- Job: removable deck cover over the wing tube and the front of the fold drive on a small drone. It also closes the front of the slots in which a crossbar slides.
- Datum: deck surface, body centreline, rear edge of the front hatch. y runs aft, z up.
- Body: 80 mm wide with 7 mm corners; side rims at z = -7, 77.6 mm apart inside.
- Bulkhead: crosses the body from y = 82.6 to 85, as high as the rims, and up to z = -1.5 between x = -30 and 30.
- From y = 85 to 113 the tail boom is cut down to z = -10.5 and narrows to 76 mm.
- Hatch tongue: 40 mm wide, reaches 5 mm under this cover, top at z = -1.3.
- Support bar: top at z = -1.2, M2.5 threads at x = ±20, y = 91 and 98.
- Crossbar: comes forward to y = 116.
- A satellite receiver, 22 x 22 x 8 mm, hangs underneath at y = 62 and must see the sky.
- Loads: handling and airflow. Full sun, dry.
- Five a year.

The receiver decides the material first: metal or carbon over it would block its signal. ASA passes it and stands sunlight, and printing needs no tool for five covers a year.

The cover is a 1.2 mm shell that continues the body's section, so its underside rests on the support bar and just clears the hatch tongue. Its sides stop at the rims at z = -7. Over the boom they reach down to z = -10.3 and close the slots' front ends. The rear edge is at y = 112.8, 3 mm short of the crossbar's foremost position.

Lips 1.2 mm thick reach inside the rims with 0.15 mm of room per side and locate the cover sideways. The tongue keeps the front edge from sinking, and four M2.5 screws hold the rear. Their holes are 2.9 mm, which takes up printing error.

The part in CadQuery (millimetres):

```python
"""Spar cover. y counts from 40 mm ahead of the brief's datum: the hatch's rear edge is at y = 40 here."""

import cadquery as cq

SHELL, GAP, CORNER, RIM = 1.2, 0.15, 7, -7
POD_REAR = 125
POD_HALF = 40
BELLY = -76
HATCH_REAR = 40
COVER_REAR = 153
BULKHEAD = 2.4
BOOM = [(POD_REAR, POD_HALF, -62), (155, 38, -51)]  # y, half width, bottom
ROOT_Y = 21
TUBE = 12
BAR_Z = -6.5
FRONT_SCREWS = [(x, y) for x in (-20, 20) for y in (131, 138)]
TUBE_Y = ROOT_Y + 48
SLOT_BOTTOM = BAR_Z - 4


def slab(x0, x1, y0, y1, z0, z1):
    return cq.Workplane("XY", origin=(x0, y0, z0)).box(x1 - x0, y1 - y0, z1 - z0, centered=False)


def section(half, bottom, inset=0):
    return (
        cq.Sketch()
        .push([(0, bottom / 2)])
        .rect(2 * (half - inset), -bottom - 2 * inset)
        .reset()
        .vertices()
        .fillet(CORNER - inset)
    )


def boom_loft(inset=0):
    """The top of the boom, from the pod's rear to the cover's rear edge."""
    (y0, half0, bottom), (y1, half1, _) = BOOM
    length = COVER_REAR - 0.2 - y0
    rear_half = half0 + (half1 - half0) * length / (y1 - y0)
    rear = section(rear_half, bottom, inset).moved(cq.Location(cq.Vector(0, 0, -length)))
    return cq.Workplane("XZ", origin=(0, y0, 0)).placeSketch(section(half0, bottom, inset), rear).loft()


def cap(front, rear):
    """The deck between two stations, down to the pod's rim."""
    plane = cq.Workplane("XZ", origin=(0, rear, 0))
    outer = plane.placeSketch(section(POD_HALF, BELLY)).extrude(rear - front)
    inner = (
        cq.Workplane("XZ", origin=(0, rear, 0))
        .placeSketch(section(POD_HALF, BELLY, SHELL))
        .extrude(rear - front)
    )
    return outer.cut(inner).cut(slab(-50, 50, front, rear, -100, RIM))


def cap_lip(side, front, rear):
    """A lip that locates a cover inside the pod's rim"""
    x = POD_HALF - SHELL - GAP
    return (
        cq.Workplane("XZ", origin=(0, rear, 0))
        .polyline([
            (side * x, RIM - 3),
            (side * x, -4),
            (side * (x - SHELL), -2.6),
            (side * (x - SHELL), RIM - 3),
        ])
        .close()
        .extrude(rear - front)
    )


part = (
    boom_loft()
    .cut(boom_loft(SHELL))
    .cut(slab(-50, 50, POD_REAR, COVER_REAR, -100, SLOT_BOTTOM + 0.2))
    .cut(slab(-50, 50, POD_REAR, POD_REAR + 0.2, -100, RIM))
    .union(cap(HATCH_REAR + 0.2, POD_REAR))
)

for side in (-1, 1):
    part = part.union(cap_lip(side, TUBE_Y + TUBE / 2 + 5, POD_REAR - BULKHEAD - 2))
    part = part.union(cap_lip(side, HATCH_REAR + 0.2, TUBE_Y - TUBE / 2 - 5))

screws = cq.Workplane("XY").pushPoints(FRONT_SCREWS).circle(2.9 / 2).extrude(-2)

result = part.cut(screws)
```
